- A pin screwed into a shin bone from one side. Its outer end is clamped to a fixator ring.
- Datum: the inner tip.
- Bone: 23 to 32 mm through, hard walls on both sides, pre-drilled 4 mm. The tip just comes out of the far wall. Both walls must be gripped, and no smooth shank may enter the bone.
- Clamp: a 12 mm long post with a 5.1 mm hole and an M5 set screw. Its centre is 84 to 97 mm from the tip.
- Driver: grips the outer end, which must stand at least 50 mm clear of the post's centre. It takes a 5 mm round with one flat, 4.3 mm across and 8 mm long.
- Load: up to 125 N across the pin at the bone, up to 67 mm from the post's face.
- Living tissue: ISO 5832 grade. 800 a year.

Bending at the post governs. 125 N × up to 67 mm = 8.4 N m, which puts about 680 MPa into a 5 mm shank. Cold-drawn implant-grade 316 yields at 690 MPa, so the pin has almost no reserve at this load, and a heavier duty needs more pins.

The thread's core is 4 mm, to suit the pilot hole, and has only half the shank's bending strength. The thread therefore stops 37 mm from the tip. That is enough to span 32 mm of bone and keep the smooth shank outside, and it stays over 40 mm away from the post.

The thread has a 1.75 mm pitch and thin crests, about 0.2 mm wide, so most of the bone between the turns is left standing. A 1 mm cone down to 3 mm enters the pilot hole, and a 3 mm long flute lets the tip cut its own thread.

At 150 mm long, 53 mm or more stands behind the post's centre for the driver's flat. The pin is turned from bar, threaded, fluted and polished.

The part in CadQuery (millimetres):

```python
"""Short half pin."""

import math
import cadquery as cq

EDGE = 0.3
PIN_D, PIN_FLAT, PIN_FLAT_L = 5, 0.7, 8
PIN_PITCH, PIN_CORE, PIN_ROOT, PIN_ANGLE = 1.75, 4, 1.2, 40  # thin-crested bone thread
PIN_TIP_L, PIN_TIP_D, FLUTE_X, FLUTE_L, FLUTE_R = 1, 3, 1, 3, 2  # self-tapping lead for a 4 mm pilot hole
SHORT_PIN_L = 150
SHORT_PIN_TURNS = 21


def half_section(*points):
    """A lathe section through (radius, z) points."""
    return cq.Workplane("XZ").polyline(points).close()


def bone_thread(turns):
    """The groove of a half pin's thread, from one pitch before the tip."""
    root, depth = PIN_CORE / 2, (PIN_D - PIN_CORE) / 2 + 0.1
    top = PIN_ROOT / 2 + depth * math.tan(math.radians(PIN_ANGLE / 2))
    section = half_section((root, -PIN_ROOT / 2), (root + depth, -top), (root + depth, top), (root, PIN_ROOT / 2))
    path = cq.Wire.makeHelix(PIN_PITCH, (turns + 1) * PIN_PITCH, root)
    return section.sweep(cq.Workplane(obj=path), isFrenet=True).translate((0, 0, -PIN_PITCH))


def pin_blank(length):
    r = PIN_D / 2
    return half_section((0, 0), (PIN_TIP_D / 2, 0), (r, PIN_TIP_L), (r, length - EDGE), (r - EDGE, length), (0, length))


length = SHORT_PIN_L
turns = SHORT_PIN_TURNS

r, section, groove = PIN_D / 2, pin_blank(length), bone_thread(turns)
flute = (
    cq.Workplane("YZ", origin=(FLUTE_X, 0, 0))
    .center(-FLUTE_R, 0)
    .slot2D(2 * FLUTE_L, 2 * FLUTE_R, 90)
    .extrude(r)
)
flat = cq.Workplane("XY", origin=(r - PIN_FLAT, 0, length - PIN_FLAT_L)).box(
    PIN_D, PIN_D, PIN_FLAT_L, centered=(False, True, False)
)

result = section.revolve(360, (0, 0), (0, 1)).cut(groove).cut(flute).cut(flat)
```
